Please design the piece that locates two battery packs on the back of a walking exoskeleton. We need 50 a year.

Each pack is 55 wide, 48 deep and 155 high, and weighs 0.86 kg. They stand upright, side by side, on a flat vertical plate. Take the point midway between them on the plate as datum: the packs' middles are 54 mm to either side. The plate has M4 threads at ±90 across and ±40 up.

Two flat bars, 20 high, cross the packs at ±40 up. Their undersides must rest 52 mm off the plate, and their long screws run to those threads. Soft pads, 3 mm thick, lie before and behind each pack.

Two 7 mm and two 3 mm cables run down between the packs, at least 10 mm off the plate. Keep 45 mm clear there. The cover leaves 205 mm across and 86 below the datum, and a circuit board's plugs begin 93 above it. Expect jolts when the device is set down.

The tray must hold the packs sideways and set the bars' height. The plate and the bars hold them front to back, so the tray needs no floor.

It is printed in PA12. Fifty a year repay no mould, and the plastic insulates the packs and won't cut their wrapping.

Each pack stands in a frame 20 mm high with walls of 3.2 mm and 0.3 mm of play all round. Low walls are enough, because the bars press the packs down on their pads. With 52 mm of depth for a 48 mm pack, each 3 mm pad is squeezed to 2 mm.

Four posts, 14 × 20 mm and 52 mm high, carry the bars. The screws pass through them in 4.5 mm holes, so tightening loads the posts and not the packs.

Strips 7 mm thick join the frames at top and bottom. The cables pass over them, in the 46 mm left between the frames. Overall the tray is 194 × 162 mm.

CAD program (FreeCAD, mm):

```python
"""Battery tray. The datum, midway between the packs on the plate, is at (0, 168, 220); y runs off the plate, and z up."""

import FreeCAD as App
import Part
from FreeCAD import Vector

SIDES = 1, -1  # the wearer's left is +x, and he walks toward -y
Y = Vector(0, 1, 0)
CLEAR = {2: 2.4, 2.5: 2.9, 3: 3.4, 4: 4.5, 5: 5.5, 6: 6.6, 8: 9}  # ISO 273, medium


def about(width, middle=0):
    return middle - width / 2, middle + width / 2


def twins(*spots):
    """Each spot and its twin across the second axis."""
    return [(s * a, b) for s in SIDES for a, b in spots]


BEAM_Y = (130, 163)
BACK_T = 5
BACK_Y = BEAM_Y[1] + BACK_T
PACK = (55, 48, 155)
PACK_X = 54
PACK_Z = 220
TRAY_H = 52
TRAY_BRIDGE = 7
TRAY_POSTS = twins((90, 180), (90, 260))


def block(xs, ys, zs):
    return Part.makeBox(xs[1] - xs[0], ys[1] - ys[0], zs[1] - zs[0], Vector(xs[0], ys[0], zs[0]))


def panel(xs, zs, radius, depth):
    """A block off the plate, with its corners rounded in x and z."""
    shape = block(xs, (BACK_Y, BACK_Y + depth), zs)
    corners = [e for e in shape.Edges if e.BoundBox.YLength > depth / 2]
    return shape.makeFillet(radius, corners)


width, _, height = PACK
plate = panel(about(2 * PACK_X + width + 7), about(height + 7, PACK_Z), 5, TRAY_BRIDGE)
window = panel(about(2 * PACK_X - width - 7), about(height - 10, PACK_Z), 5, TRAY_BRIDGE)
posts = [panel(about(14, x), about(20, z), 3, TRAY_H) for x, z in TRAY_POSTS]
rims = [panel(about(width + 7, s * PACK_X), about(height + 7, PACK_Z), 5, 20) for s in SIDES]
pockets = [
    block(about(width + 0.6, s * PACK_X), (BACK_Y, BACK_Y + TRAY_H), about(height + 0.6, PACK_Z))
    for s in SIDES
]
holes = [Part.makeCylinder(CLEAR[4] / 2, TRAY_H, Vector(x, BACK_Y, z), Y) for x, z in TRAY_POSTS]

tray = plate.cut(window).multiFuse(posts + rims).removeSplitter()
tray = tray.cut(pockets + holes).removeSplitter()

result = tray
Part.show(result)
```
